Twenty of these sit side by side on a feeder trolley, 21 mm apart, and lead each feeder's plug onto spring contacts. The contacts, 2 x 3 at 2.54 mm pitch, stand on a circuit board 1.6 mm thick. In front of the board, with a 3.5 mm gap, is a sheet bracket 1.5 mm thick, which may have windows. The plug is 12.2 x 9.2 mm and travels straight in over its last 20 mm; a guide pin 8.9 mm above its axis needs a hole of at least 2.8 mm. The operator pushes in a 5 kg feeder without seeing the plug. The circuit is 24 V, so the plastic must be flame-retardant. With 3,000 needed a year, each must go in without screws.

At 3,000 a year a mould pays. I choose PBT with 30% glass, V0 grade, which is stiff and flame-retardant.

The mouth flares at 45 degrees to 15.4 x 12.4 mm, so a plug up to 1.6 mm off-centre still enters if its corners are rounded by at least 1.2 mm. The mouth's own corners have a 2.8 mm radius, so a plug with 0.2 mm corners enters only up to 1.4 mm off one way, or 0.8 mm off both ways at once. The bore then narrows from 13 x 10 mm to about 12.5 x 9.5 mm at the contacts, so its draft also centres the plug. Walls are about 2 mm, but the flare thins them to 0.6 mm at the rim, where a plug may strike, and the body is 21.5 mm long to guide the plug over its last travel.

No screws are needed. A 3.3 mm flange lies in the 3.5 mm gap and is trapped behind the bracket. Two 2 mm pegs set it on the board, so the socket lines up with its contacts and not with the window. The flange is 20 mm wide, which leaves 1 mm to the next one.

A rib on top holds the guide pin's tapered hole and keys the socket in its window.

The part in FreeCAD (millimetres):

```python
"""Feeder socket, lying on its back: z runs from the bracket's rear face out through the mouth, and y is up on the trolley."""

import math

import FreeCAD as App
import Part
from FreeCAD import Vector

SIDES = (-1, 1)
BRACKET_T = 1.5
SOCKET_W = 17
SOCKET_H = 14
SOCKET_L = 21.5
KEY_W = 6
KEY_H = 5
PEG_D = 2
PEGS = [(s * 7.5, 1) for s in SIDES]
STANDOFF_L = 5
BOARD_T = 1.6


def span(u, v, z=0, inset=0):
    """A rectangle between two pairs of limits."""
    x0, x1 = u[0] + inset, u[1] - inset
    y0, y1 = v[0] + inset, v[1] - inset
    return Part.makePolygon([Vector(x0, y0, z), Vector(x1, y0, z), Vector(x1, y1, z),
                             Vector(x0, y1, z), Vector(x0, y0, z)])


def about(width):
    return -width / 2, width / 2


def rounded(width, height, radius, z):
    """A centred rectangle with rounded corners."""
    x, y = width / 2 - radius, height / 2 - radius
    centres = [(x, y), (-x, y), (-x, -y), (x, -y)]
    arcs = [Part.makeCircle(radius, Vector(cx, cy, z), Vector(0, 0, 1), 90 * i, 90 * i + 90)
            for i, (cx, cy) in enumerate(centres)]
    edges = []
    for i, arc in enumerate(arcs):
        edges += [Part.makeLine(arcs[i - 1].Vertexes[-1].Point, arc.Vertexes[0].Point), arc]
    return Part.Wire(edges)


def drafted(width, height, radius, z0, z1, taper):
    """A rounded block that narrows from z0 to z1."""
    inset = abs(z1 - z0) * math.tan(math.radians(taper))
    return Part.makeLoft([rounded(width, height, radius, z0),
                          rounded(width - 2 * inset, height - 2 * inset, radius - inset, z1)], True, True)


def shroud(width, length):
    """Two pegs set it on the board round 2 x 3 contacts of 2.54 pitch; its flared bore guides the plug onto them."""
    flange, wall, lead, draft = STANDOFF_L - BRACKET_T - 0.2, 2, 1.2, 0.6
    body = drafted(width, SOCKET_H, 1, 0, length, draft)
    for grow, depth, taper in ((0, length, draft), (lead, 2 * lead, 45)):
        bore = drafted(width - 2 * (wall - grow), SOCKET_H - 2 * (wall - grow), 1 + 1.5 * grow,
                       length, length - depth, taper)
        body = body.cut(bore)
    floor = Part.Face(span(about(width + 3), (-SOCKET_H / 2 - 1.5, SOCKET_H / 2 + 1), -flange))
    floor = floor.extrude(Vector(0, 0, flange))
    floor = floor.cut(Part.makeBox(8.6, 6, flange, Vector(-4.3, -3, -flange)))
    pegs = [Part.makeCylinder(PEG_D / 2, BOARD_T, Vector(x, y, -flange - BOARD_T)) for x, y in PEGS]
    return body.multiFuse([floor] + pegs)


key_u, key_v = about(KEY_W), (SOCKET_H / 2 - 1, SOCKET_H / 2 + KEY_H)
key = Part.makeLoft([span(key_u, key_v),
                     span(key_u, key_v, 12, 12 * math.tan(math.radians(1)))], True, True)
p = shroud(SOCKET_W, SOCKET_L).fuse(key)
# for the plug's guide pin
p = p.cut(Part.makeCone(1.4, 1.7, 8, Vector(0, SOCKET_H / 2 + 1.9, 4)))

result = p.removeSplitter()
Part.show(result)
```
